- Joins two LR44 cells in series inside the cover of a toy's cell compartment.
- Datum: centre of its underside, Z towards the cells, mm.
- The cells stand at (0, ±6.5), one with its 8.8 cap down, the other with its can down. Both faces lie at z 0.8.
- Springs on the far side press each cell down with 1.6 N, within 1 of its middle.
- It lies on a flat steel plate, in a pocket with ends of radius 5.6 about the cells' centres.
- Two plastic studs of 2.2 at (0, ±10.3) will hold it, with heads 3.4 across and 0.4 high formed on top of it.
- Current: 84 mA at most.
- Damp is possible when cells are changed with wet hands.
- Needed: 1,000,000 a year.

This is a flat strip with two raised contact points, so it is stamped: notched, dimpled and blanked from 0.3 mm brass. Brass carries 84 mA with no loss worth counting, and nickel plating keeps the contact faces clean in the damp.

The studs' heads need room under the cells. The dimples therefore rise 0.5 mm above the strip and hold the cells at z 0.8, 0.1 mm over the 0.4 mm heads. Each dimple has a flat top of 2.8 mm under the cell's middle, so it meets a cap or a can equally well and the cell doesn't tip.

The ends have a radius of 5 mm, which leaves 0.6 mm in the pocket. Notches 2.4 mm wide run in from both ends and fit round the studs, which fix its place in both directions.

CAD program (CadQuery, mm):

```python
"""Cell link. Joins the two cells in series; each rests on a dimple."""

import cadquery as cq

CELL_Y = 6.5
LINK_R, LINK_T, DIMPLE_D, DIMPLE_H = 5, 0.3, 2.8, 0.5  # a dimple lies under the middle of each cell
STAKE_Y = 10.3
STAKE_NOTCH = 2.4


def notched(radius):
    """The link's plate, with a notch for a stud at each end."""
    return (
        cq.Workplane("XY")
        .slot2D(2 * CELL_Y + 2 * radius, 2 * radius, 90)
        .extrude(LINK_T)
        .pushPoints([(0, STAKE_Y + radius), (0, -STAKE_Y - radius)])
        .slot2D(2 * radius + STAKE_NOTCH, STAKE_NOTCH, 90)
        .cutThruAll()
    )


cone = cq.Solid.makeCone(DIMPLE_D / 2 + DIMPLE_H, DIMPLE_D / 2, DIMPLE_H)
dimples = (
    cq.Workplane("XY")
    .pushPoints([(0, CELL_Y), (0, -CELL_Y)])
    .eachpoint(lambda loc: cone.moved(loc))
)

link = notched(LINK_R).union(dimples.translate((0, 0, LINK_T))).cut(dimples)

result = link
```
